This lower body shell of a 248 g folding quadcopter (100,000 a year, dry outdoor use) carries the rear arms and video board, steadies the camera, and stands on the ground at z = 0 on two feet, one of which may take 7.5 N. With y toward the tail, the frame lies on it at z 40.7 and the tail deck at z 27.2; each rear arm's tongue, 8.9 mm high from z 17.9, swings 116° about x ±25.5, y 31 on a bush bored 3.8 mm, which a deck boss enters down to z 24.5, and a leaf spring 30.6 x 4.9 x 0.6 mm bears on it with 13 N from x ±19.3. The 2 W video board sits at z 19.5 with holes at x ±15.2, y -20.5 and 14.5, its microSD mouth at x -19.3, y -9.5, z 21.4. The camera hangs from the frame by two screws, ahead of y -64.5; its 2.2 mm pegs at x ±7, z 28 carry it on this shell only until those are in, and its leads come through the front wall at x -14.5, z 28. Screws of 1.7 mm hold the shell: from below, into frame bosses that end at z 36.8 at x ±15.2, y -50, and up the hinge axes into the deck's bosses; from above, through the deck into this shell at x ±22.3, y 43.4.

Hinges, board seats and feet all have to keep their places relative to each other, so they belong in one tub. At 100,000 a year an ABS moulding pays, with slides for the openings in its walls. The louvre's hollow in the floor is round only up to its widest level, where it is 4 mm across; from there up its sides lean outward by 1°. A full round would narrow to 3.6 mm where it opens into the tub, and would lock onto the mould's core by up to 0.2 mm a side.

- Walls are 1.2 mm.
- Each hinge has a post, 3.7 mm across at its chamfered tip. It leaves the bush 0.1 mm of play and ends at z 24.5, where the deck's boss meets it.
- The ends of each tongue's notch are the arm's stops. The notch edges lean 3°, so that the mould halves shut on each other.
- Two slotted holders, 28 mm apart, carry each leaf spring.
- 78 vents of 1.5 x 1.9 mm in the floor give the board 222 mm² of opening.
- The card's slit, 11.6 x 1.4 mm, widens outward to 14 x 3.2 mm and guides the card in.
- Each foot is a ribbed plate 1.9 mm thick. Beside its window, 7.5 N straight up gives only about 0.3 MPa.

CAD program (CadQuery, mm):

```python
"""Belly."""

import math
import cadquery as cq

WALL = 1.2  # body shells
THIN = 1.1  # arms, camera and battery case
DRAFT = 1.0
FINE = 0.7  # draft of bosses, ribs and seats
SHUT = 3  # lean of a notch's edge, along which the mould's halves shut on each other
CORNER = WALL / 2  # radius in the corners between walls
BLEND = 8  # radius over the shallow creases in a floor
GAP = 0.1  # between mouldings that nest
# Self-tapping pan head screws, with their holes; the tube walls the well
SHORT = dict(length=4, pilot=1.1, boss=3.2)
LARGE = dict(length=6, pilot=1.35, clear=1.9, well=3.5, boss=3.9, tube=5.5)
LONG = dict(LARGE, length=12)
WEB = 1.0  # plastic under a screw's head
LEAD_IN = 0.3  # chamfer on posts and bores
FLOOR_Z = 40.7  # underside of the frame
DECK_Z = 27.2  # belly to tail deck
BELLY_PLAN = [(20.3, -64.5, 2.5), (21.3, -5, 100), (22.7, 19.2)]
BELLY_Z, BELLY_SLOPE = 14, 1.6  # the keel at y = 0, and its fall to the tail
KEEL_PLAN = [(17, -61.6), (19.6, 30)]
CHEEK_PLAN = [(23, 19.4), (31.7, 29, 1.5), (31.3, 38, 10), (27.3, 45.3, 6), (17, 50, 20)]
NOTCH_X, NOTCH_Y = 9.3, 38  # finger notch under the battery's latch
BAY_Z = 38
BELLY_SCREW, BELLY_BOSS_Z = (15.2, -50), BAY_Z - WALL
CHEEK_SCREW = (22.3, 43.4)
FOOT_X, FOOT_T = 17.1, 1.9
FOOT_SIDE = [(11, 0, 1.5), (29.5, 0, 1.5), (31.5, 14.2), (5, 14.6)]  # y, z
FOOT_WINDOW = (20, 6.8, 8.5, 7.6)  # y, z, length, height
VENT = (1.5, 1.9)
VENT_FIELDS = [(-13, 5, 4.2, 6, 8), (17.5, 3.2, 4.8, 6, 5)]  # middle y, pitch in x and y, count in x and y
INTAKE = (9.3, -63, -54, 11.7)  # grille under the belly's front: half width, y, y, underside
INTAKE_CELLS, INTAKE_BAR = (2.1, 1.8, 8, 2), 1  # pitch and count, across and up; bars that fill
LOUVRE = (-9.8, -51, -33, 3.2)  # x, y, y, radius
LOUVRE_PLINTH = (-13.3, -4.6, -30.5, 0.4)  # x, x, its rear end, height
KEEL_SEAM = (4.6, 1, 0.25)  # groove across the keel between the vent fields: y, width, depth
BLISTER = (4.8, -45, 9, 11.5)  # x, y, diameter, underside
SIDE_PANEL = (-60, -50, 30, 0.15)  # sunk in the belly's flanks: y, y, top, depth
CAMERA_WAY = (4, 6.6)  # in the belly's front wall
REAR = dict(rotor=(-104.5, 80, 29.5), sweep=153, fold=116, hinge=(-92.6, 7.8), root=(-85, -71.4), tongue=-11.6)
BEAM_HALF = 7.5
TONGUE_H = 8.9
TONGUE_HALF = 5.1
BARREL_R = 5.3
PIVOT_D, PIVOT_H, PIVOT_DRAFT = 3.7, 6.6, 0.5  # the lower cheek's post meets the upper cheek's boss so far up in the tongue
END_PLAY = 0.1
PIVOT_SEAT_D = 7
PIVOT_HEEL = 3.2  # half width of the seat's inboard side, which bears the barrel's rim when the arm is lifted
LEAF_L, LEAF_H, LEAF_T, LEAF_SPAN = 30.6, 4.9, 0.6, 28  # detent leaf of spring strip, 35 N/mm
LEAF_BEND, LEAF_R, LEAF_FLANK = 35, 2.4, 0.6  # its nose: angle, inner radius of the bends, flat between them
LEAF_SLOT, LEAF_BACK, LEAF_RAMP = 1, 1.4, (0.6, 1.2)  # in its holders: the slot, the wall behind it, and the ramp that bends it as it is pushed in
DETENT_DEPTH, DETENT_PRELOAD = 0.5, 0.4  # it seats the arm with 13 N, and lets go at about 80 N mm
TILT_AT = (0, -80, 28)
CHEEK_X = (11.6, 17.4)
BRACKET_PEG = (7, 2.2, 0.05)  # two pegs carry it on the open belly while its leads are plugged in: x, diameter, grip
VIDEO_Y = -3
VIDEO_Z = 19.5
CARD = (-19.3, -6.5, 1.9)  # mouth of its microSD holder: x, y, z
CARD_SLIT, CARD_WINDOW, CARD_FUNNEL = (11.6, 1.4), (14, 3.2), (-19.95, -20.75)  # in the right flank: inside, outside, and the x of both
VIDEO_SCREW = (15.2, 17.5)


def tan(degrees):
    return math.tan(math.radians(degrees))


def polar(radius, degrees):
    return cq.Vector(radius * math.cos(math.radians(degrees)), radius * math.sin(math.radians(degrees)))


def both(half):
    """A whole outline from its half on +x."""
    return [*half, *((-p[0], *p[1:]) for p in reversed(half) if p[0])]


def eased(points, *which):
    """The plan for a hollow: those of its corners are given a radius that is still round behind the wall."""
    return [(*point[:2], 2 * WALL) if point in [points[k] for k in which] else point for point in points]


def turns(points):
    """Each corner with its radius, the directions into and out of it, the way inward, and half its turn."""
    for before, point, after in zip([points[-1], *points], points, [*points[1:], points[0]]):
        here = cq.Vector(*point[:2])
        a, b = (here - cq.Vector(*before[:2])).normalized(), (cq.Vector(*after[:2]) - here).normalized()
        half = math.atan2(a.cross(b).z, a.dot(b)) / 2
        yield here, point[2] if len(point) > 2 else 0, a, b, cq.Vector(0, 0, 1).cross(a + b).normalized(), half


def outline(points, inset=0.0, least=0.4):
    """Anticlockwise corners (x, y) or (x, y, radius), the sides between them moved in by inset."""
    moved = []
    for here, radius, _, _, inward, half in turns(points):
        here = here + inward * (inset / math.cos(half))
        moved.append((here.x, here.y, max(radius - math.copysign(1, half) * inset, least) if radius else 0))
    return moved


def bends(points, z):
    """The start, middle, end and centre of the arc in each corner at the level z, and its turn; that is 0 if the corner is sharp."""
    arcs = []
    for here, radius, a, b, inward, half in turns(points):
        here = here + cq.Vector(0, 0, z)
        hand, reach = math.copysign(1, half), radius * math.tan(abs(half))
        centre = here + inward * (hand * radius / math.cos(half))
        arcs.append((here - a * reach, centre - inward * (hand * radius), here + b * reach, centre, math.degrees(2 * half) if radius else 0))
    return arcs


def wire(arcs):
    edges = []
    for last, (start, middle, end, _, turn) in zip([arcs[-1], *arcs], arcs):
        edges.append(cq.Edge.makeLine(last[2], start))
        if turn:
            edges.append(cq.Edge.makeThreePointArc(start, middle, end))
    return cq.Wire.assembleEdges(edges)


def polygon(*points):
    return cq.Face.makeFromWires(cq.Wire.makePolygon(points, close=True))


def rectangle(x0, x1, y0, y1, radius=None):
    (x0, x1), (y0, y1) = sorted((x0, x1)), sorted((y0, y1))
    return [(x, y, radius) if radius else (x, y) for x, y in ((x0, y0), (x1, y0), (x1, y1), (x0, y1))]


def drafted(points, z0, z1, angle=DRAFT, on="XY"):
    """The outline extruded from z0, where it is true to size, to z1; it narrows by angle, and widens if that is negative."""
    near = bends(points, z0)
    base = cq.Face.makeFromWires(wire(near))
    if angle:
        far = bends(outline(points, abs(z1 - z0) * tan(angle), 0), z1)
        faces = [base, cq.Face.makeFromWires(wire(far))]
        for k, (start, _, _, centre, turn) in enumerate(near):
            faces.append(polygon(near[k - 1][2], start, far[k][0], far[k - 1][2]))
            if turn:
                axis = cq.Vector(0, 0, math.copysign(1, turn))
                sector = cq.Solid.revolve(polygon(start, far[k][0], far[k][3], centre), abs(turn), centre, centre + axis)
                faces += [face for face in sector.Faces() if face.geomType() == "CONE"]
        solid = cq.Solid.makeSolid(cq.Shell.makeShell(faces))
    else:
        solid = cq.Solid.extrudeLinear(base, cq.Vector(0, 0, z1 - z0))
    return cq.Workplane(obj=solid.moved(cq.Location(cq.Workplane(on).plane)))


def block(x0, x1, y0, y1, z0, z1, angle=0.0):
    return drafted(rectangle(x0, x1, y0, y1), z0, z1, angle)


def post(d, z0, z1, angle=FINE):
    """A round boss or hole on the z axis, d across at z0."""
    height, foot, way = abs(z1 - z0), cq.Vector(0, 0, z0), cq.Vector(0, 0, math.copysign(1, z1 - z0))
    if angle:
        return cq.Workplane(obj=cq.Solid.makeCone(d / 2, d / 2 - height * tan(angle), height, foot, way))
    return cq.Workplane(obj=cq.Solid.makeCylinder(d / 2, height, foot, way))


def spigot(d, tip, root, angle):
    """A post on the z axis, d across at its chamfered tip."""
    return post(d, tip, root, -angle).faces(">Z").edges().chamfer(LEAD_IN)


def along_x(points, x0, x1):
    """A profile of (y, z) from x0 to x1."""
    return drafted(points, x0, x1, 0, "YZ")


def along_y(points, y0, y1):
    """A profile of (x, z) from y0 to y1."""
    return drafted(points, -y0, -y1, 0, "XZ")


def pilot(screw, z, way):
    """Cored hole for a screw that enters its boss at z."""
    return post(screw["pilot"], z, z + way * (screw["length"] - 0.2), 0)


def counterbore(screw, seat, mouth):
    """Well from the mouth to the seat of a screw's head, and the hole on through the web."""
    through = seat + math.copysign(WEB + 1.2, seat - mouth)
    return post(screw["well"], seat, mouth, -FINE).union(post(screw["clear"], seat, through, 0))


def rounded(room, which):
    """A room that is to be cut out, with those of its edges rounded that leave the corners between walls."""
    solid = room.solids().val()

    def sharp(edge):
        middle = edge.positionAt(0.5)
        if not which(middle):
            return False
        normals = [face.normalAt(middle) for face in edge.ancestors(solid, "Face").Faces()]
        if len(normals) != 2 or normals[0].getAngle(normals[1]) <= math.radians(30):
            return False
        return not solid.isInside(middle + (normals[0] - normals[1]).normalized() * (GAP / 2))

    return cq.Workplane(obj=solid).edges().filter(sharp).fillet(CORNER)


def mirrored(shape):
    return shape.mirror("YZ", union=True)


def arm_place(arm):
    return cq.Location(arm["rotor"], (0, 0, 1), arm["sweep"])


def pivot(arm):
    """The left hinge's axis, at the underside of its tongue."""
    x, y, z = (arm_place(arm) * cq.Location((*arm["hinge"], arm["tongue"]))).toTuple()[0]
    return abs(x), y, z


def root_x(arm, y):
    """The beam's slanted root face."""
    first, last = arm["root"]
    return first + (last - first) * (y + BEAM_HALF) / (2 * BEAM_HALF)


def tongue_side(arm, way):
    """Direction in which a flank of the tongue leaves the barrel; way is 1 for the flank on +y."""
    reach = cq.Vector(root_x(arm, way * TONGUE_HALF), way * TONGUE_HALF) - cq.Vector(*arm["hinge"])
    return math.degrees(math.atan2(reach.y, reach.x) - way * math.asin(BARREL_R / reach.Length))


def tongue_slots(arm, height=TONGUE_H + 1):
    """The notches that both tongues sweep; their ends are the stops, open and folded."""
    hinge = cq.Vector(*arm["hinge"])
    opened, folded = tongue_side(arm, -1), tongue_side(arm, 1) + arm["fold"]
    first, last = hinge + polar(BARREL_R + 0.03, opened - 90), hinge + polar(BARREL_R + 0.03, folded + 90)
    sweep = [first, first + polar(24, opened), hinge + polar(28, (opened + folded) / 2), last + polar(24, folded), last]
    slot = drafted([(p.x, p.y) for p in sweep], arm["tongue"] - GAP, arm["tongue"] + height, -SHUT)
    return mirrored(cq.Workplane(obj=slot.val().moved(arm_place(arm))))


NOSE_R = LEAF_R + LEAF_T  # of the detent leaf's nose, and of the notches
NOSE_RISE = (LEAF_R + NOSE_R) * (1 - math.cos(math.radians(LEAF_BEND))) + LEAF_FLANK * math.sin(math.radians(LEAF_BEND))
NOTCH_FLOOR = BARREL_R - (TONGUE_H - LEAF_H / 2) * tan(FINE) - DETENT_DEPTH
LEAF_OFF = NOTCH_FLOOR - DETENT_PRELOAD + NOSE_RISE + LEAF_T  # from the pivot to the leaf's back


def hinge_seat(arm, floor):
    """On the lower cheeks: the seat of each tongue with the post that it turns on."""
    x, y, z = pivot(arm)
    land = z - END_PLAY / 2
    seat = post(PIVOT_SEAT_D, land, floor, -DRAFT).union(spigot(PIVOT_D, z + PIVOT_H, land, PIVOT_DRAFT))
    heel = block(x - LEAF_OFF, x, y - PIVOT_HEEL, y + PIVOT_HEEL, land, floor, -FINE)
    return mirrored(seat.translate((x, y, 0)).union(heel))


def leaf_holders(arm, floor):
    """Beside each seat: two slotted holders for the detent leaf, tied by a rib."""
    x, y, z = pivot(arm)
    back, first, last = x - LEAF_OFF, y - LEAF_L / 2, CHEEK_SCREW[1] - WALL / 2
    outside = back + LEAF_SLOT + THIN
    holders = block(back - WALL / 2, back + WALL / 2, first, last, z + 0.6, floor, -FINE)
    for ends in ((first, first + 5), (last - 2, last)):  # the rib's ends widen into the belly's flank and into the cheek screw's boss
        holders = holders.union(block(back, outside, *ends, z + 0.6, floor, -FINE))
    for way in (1, -1):
        holders = holders.union(block(back - LEAF_BACK, outside, y + way * LEAF_SPAN / 2, y + way * (LEAF_L / 2 + 1.1), z + TONGUE_H - 0.2, floor, -FINE))
    return mirrored(holders)


def leaf_z(arm):
    return pivot(arm)[2] + TONGUE_H - GAP - LEAF_H


def hinge_screw_z(arm):
    return pivot(arm)[2] - END_PLAY / 2 - WALL


def hinge_holes(arm):
    x, y, z = pivot(arm)
    back, top, half, (ramp, depth) = x - LEAF_OFF, z + TONGUE_H - 0.2, LEAF_L / 2 + 0.06, LEAF_RAMP
    well = counterbore(LONG, hinge_screw_z(arm), z - 7).union(post(LONG["clear"] - 0.05, z + PIVOT_H, z - 2, -PIVOT_DRAFT))
    slot = block(back, back + LEAF_SLOT, y - half, y + half, leaf_z(arm), z + TONGUE_H + 1, -FINE)
    lead_in = along_y([(back + 0.1, top - depth), (back + 0.1, top + 0.1), (back - ramp, top + 0.1)], y - half, y + half)
    return [mirrored(well.translate((x, y, 0))), mirrored(slot.union(lead_in))]


def keel_z(y):
    return BELLY_Z - y * tan(BELLY_SLOPE)


KEEL = cq.Plane(origin=(0, 0, BELLY_Z), xDir=(1, 0, 0), normal=(0, tan(BELLY_SLOPE), 1))
KEEL_SECTION = cq.Plane(origin=(0, 0, BELLY_Z), xDir=(1, 0, 0), normal=(0, -1, tan(BELLY_SLOPE)))


def belly_form(inset=0.0):
    """The belly's tub, and behind it the lower hinge cheeks round the finger notch."""
    x, end = BELLY_PLAN[-1]
    front = both([*BELLY_PLAN[:-1], (x, end + 1 + inset)])
    tail = [(19, 15), *CHEEK_PLAN[:-1], (17, 48.6, 20), (NOTCH_X, 49.4), (NOTCH_X, NOTCH_Y, 1.5)]
    over, hollow = (1 if inset else 0), inset == WALL
    keel = drafted(outline(both([(*KEEL_PLAN[0], 1.6), KEEL_PLAN[1]] if hollow else KEEL_PLAN), 0.45 * inset), inset, 32, -42, KEEL)
    keel = keel.intersect(drafted(outline(front, inset), FLOOR_Z + over, 8))
    cheeks = drafted(outline(both(eased(tail, 2, -2) if hollow else tail), inset), DECK_Z + over, 8)
    floor = both([(19.3, inset, BLEND) if hollow else (19.3, inset), (34, 2.8 + inset), (34, 30)])
    cheeks = cheeks.intersect(drafted(floor, -10, -60, 0, KEEL_SECTION))
    if hollow:
        keel = rounded(keel, lambda middle: middle.z < 22 and middle.y < 15)
        cheeks = rounded(cheeks, lambda middle: middle.z < 20)
    shape = keel.union(cheeks)
    if inset:
        return shape.union(block(-18, 18, 12, 24, 18, DECK_Z + over, -DRAFT))
    return shape.cut(deck_room())


def deck_room():
    """Over the belly's tail, where the deck sits."""
    return block(-60, 60, BELLY_PLAN[-1][1] + GAP, 80, DECK_Z, FLOOR_Z + 2, -SHUT)


def belly_blisters(inset=0.0):
    """The intake, the round blister with its plinth, and the louvre under the belly's front."""
    half, y0, y1, z = INTAKE
    x, y, d, low = BLISTER
    lx, ly0, ly1, r = LOUVRE
    top = 18.5 + inset if inset else keel_z(y) + 0.8
    widest = keel_z(ly0) + 0.3  # level of the louvre's axis; above it the hollow's sides open, so that it leaves the mould's core
    barrel = cq.Solid.makeCylinder(r - inset, ly1 - ly0 - 0.5 * inset, cq.Vector(lx, ly0 - 0.5 * inset, widest), cq.Vector(0, 1, 0))
    louvre = cq.Workplane(obj=barrel).intersect(block(-30, 30, -60, 0, 5, widest))
    throat = [block(lx - r + inset, lx + r - inset, ly0 - 0.5 * inset, ly1 - inset, widest, top, -DRAFT)] if inset else []
    return [block(inset - half, half - inset, y0 + inset, y1 - inset, z + inset, 18 + inset, -DRAFT),
            post(d - 2 * inset, low + inset, top, -DRAFT).translate((x, y, 0)),
            block(x - 4.2 + inset, x + 6.4 - inset, y - 7 + inset, y - inset, low + 1.6 + inset, top),
            louvre, *throat]


def foot_windows(reach=3):
    y, z, length, height = FOOT_WINDOW
    return mirrored(drafted(rectangle(y - length / 2, y + length / 2, z - height / 2, z + height / 2, 1), FOOT_X - 2, FOOT_X + reach, -DRAFT, "YZ"))


def intake_cells():
    across, up, columns, rows = INTAKE_CELLS
    return (
        cq.Workplane("XZ", origin=(0, INTAKE[1] + WALL + 0.1, INTAKE[3] + 2.35))
        .rarray(across, up, columns, rows)
        .rect(across - INTAKE_BAR, up - INTAKE_BAR)
        .extrude(WALL + 0.9)
    )


def camera_way(reach=2):
    x, (width, height), front = -sum(CHEEK_X) / 2, CAMERA_WAY, -BELLY_PLAN[0][1]
    return drafted(rectangle(x - width / 2, x + width / 2, TILT_AT[2] - height / 2, TILT_AT[2] + height / 2, 1), front - 2, front + reach, -DRAFT, "XZ")


def peg_holes(reach=2):
    x, d, grip = BRACKET_PEG
    return (
        cq.Workplane("XZ", origin=(0, BELLY_PLAN[0][1] + 2, TILT_AT[2]))
        .pushPoints([(x, 0), (-x, 0)])
        .circle((d - grip) / 2)
        .extrude(2 + reach)
    )


def card_window(reach=3):
    """A slit in line with the holder, which opens outward into a funnel for the card and a fingernail."""
    (_, y, z), (inside, outside) = CARD, CARD_FUNNEL
    y, z = y + VIDEO_Y, z + VIDEO_Z
    rows = [(inside + 0.6, CARD_SLIT), (inside, CARD_SLIT), (outside, CARD_WINDOW), (outside - reach, CARD_WINDOW)]
    place = cq.Location(cq.Plane.named("YZ"))
    rims = [
        wire(bends(rectangle(y - length / 2, y + length / 2, z - height / 2, z + height / 2, 0.3 * height), x)).moved(place)
        for x, (length, height) in rows
    ]
    return cq.Workplane(obj=cq.Solid.makeLoft(rims, True))


def video_bosses():
    """Those on the left."""
    return [(VIDEO_SCREW[0], VIDEO_Y - VIDEO_SCREW[1]), (VIDEO_SCREW[0], VIDEO_Y + VIDEO_SCREW[1])]


def cheek_webs(width, end):
    """They join the bosses of the cheek screws to the tail wall."""
    x, y = CHEEK_SCREW
    return mirrored(block(x - width / 2, x + width / 2, y, y + 8, DECK_Z, end, -FINE))


x0, x1, end, height = LOUVRE_PLINTH
belly = belly_form()
for blister in belly_blisters():
    belly = belly.union(blister)
belly = belly.union(drafted(rectangle(x0, x1, LOUVRE[1] + 0.5, end), 0.3, -height, 0, KEEL))
intake, *cups = belly_blisters(WALL)
belly = belly.cut(belly_form(WALL)).cut(intake.faces("<Z").edges().fillet(CORNER))
for cup in cups:
    belly = belly.cut(cup)
belly = belly.cut(tongue_slots(REAR))

y0, y1, top, depth = SIDE_PANEL
flanks = drafted(outline(both(BELLY_PLAN), depth), FLOOR_Z, 8)
for a, b in ((y0, y1 - 3), (y1 - 2, y1)):
    belly = belly.cut(mirrored(block(18, 24, a, b, top, 10, -FINE).cut(flanks)))

middle_form = belly_form(WALL / 2)  # to the middle of the walls
belly = belly.union(hinge_seat(REAR, 12).cut(drafted(rectangle(-40, 40, 0, 60), -5, 1.0, 0, KEEL)))
belly = belly.union(leaf_holders(REAR, 12).intersect(middle_form))
belly = belly.union(mirrored(post(LARGE["tube"], BELLY_BOSS_Z, keel_z(BELLY_SCREW[1]) + 0.6, -FINE).translate((*BELLY_SCREW, 0))))
belly = belly.union(mirrored(post(LARGE["boss"], DECK_Z, keel_z(CHEEK_SCREW[1]) + 1.2, -FINE).translate((*CHEEK_SCREW, 0))))
belly = belly.union(cheek_webs(LARGE["boss"] - 0.4, 12).intersect(middle_form))
for x, y in video_bosses():
    belly = belly.union(mirrored(post(SHORT["boss"], VIDEO_Z, keel_z(y) + 0.6, -FINE).translate((x, y, 0))))

# Feet: a plate with a rib down it, ahead of its window
plate = block(FOOT_X - FOOT_T / 2, FOOT_X + FOOT_T / 2, 0, 40, 0, 16, -FINE)
belly = belly.union(mirrored(along_x(FOOT_SIDE, 0, 30).intersect(plate)))
rib = along_y([(FOOT_X - 1.1, 1.5), (FOOT_X + 1.5, 1.5), (FOOT_X + 2.3, 14.2), (FOOT_X - 2.3, 14.2)], 0, 40)
belly = belly.union(mirrored(rib.intersect(along_x([(12.4, 1.5), (13.5, 1.5), (13.7, 14.2), (12.2, 14.2)], 0, 30))))

# Vents, with a rib between their columns, and two skid rails
for y, pitch_x, pitch_y, columns, rows in VENT_FIELDS:
    ribs = (
        cq.Workplane(KEEL)
        .workplane(offset=0.3)
        .center(0, y)
        .rarray(pitch_x, 1, columns + 1, 1)
        .rect(0.24 * pitch_x + 0.2, rows * pitch_y - 1)
        .extrude(-0.9)
    )
    vents = (
        cq.Workplane("XY", origin=(0, y, keel_z(y) - 2))
        .rarray(pitch_x, pitch_y, columns, rows)
        .rect(*VENT)
        .extrude(4.5)
    )
    belly = belly.union(ribs).cut(vents)
belly = belly.union(mirrored(drafted(rectangle(15.6, 16.8, -46, -31), 0.3, -1, 0, KEEL)))
y, width, depth = KEEL_SEAM
belly = belly.cut(drafted(rectangle(1 - FOOT_X, FOOT_X - 1, y - width / 2, y + width / 2), depth, -1, 0, KEEL))

for opening in (*hinge_holes(REAR), foot_windows(), intake_cells(), camera_way(), peg_holes(), card_window()):
    belly = belly.cut(opening)
belly = belly.cut(mirrored(counterbore(LARGE, BELLY_BOSS_Z - WEB, 14).translate((*BELLY_SCREW, 0))))
belly = belly.cut(mirrored(pilot(LARGE, DECK_Z, -1).translate((*CHEEK_SCREW, 0))))
for x, y in video_bosses():
    belly = belly.cut(mirrored(pilot(SHORT, VIDEO_Z, -1).translate((x, y, 0))))

result = belly
```
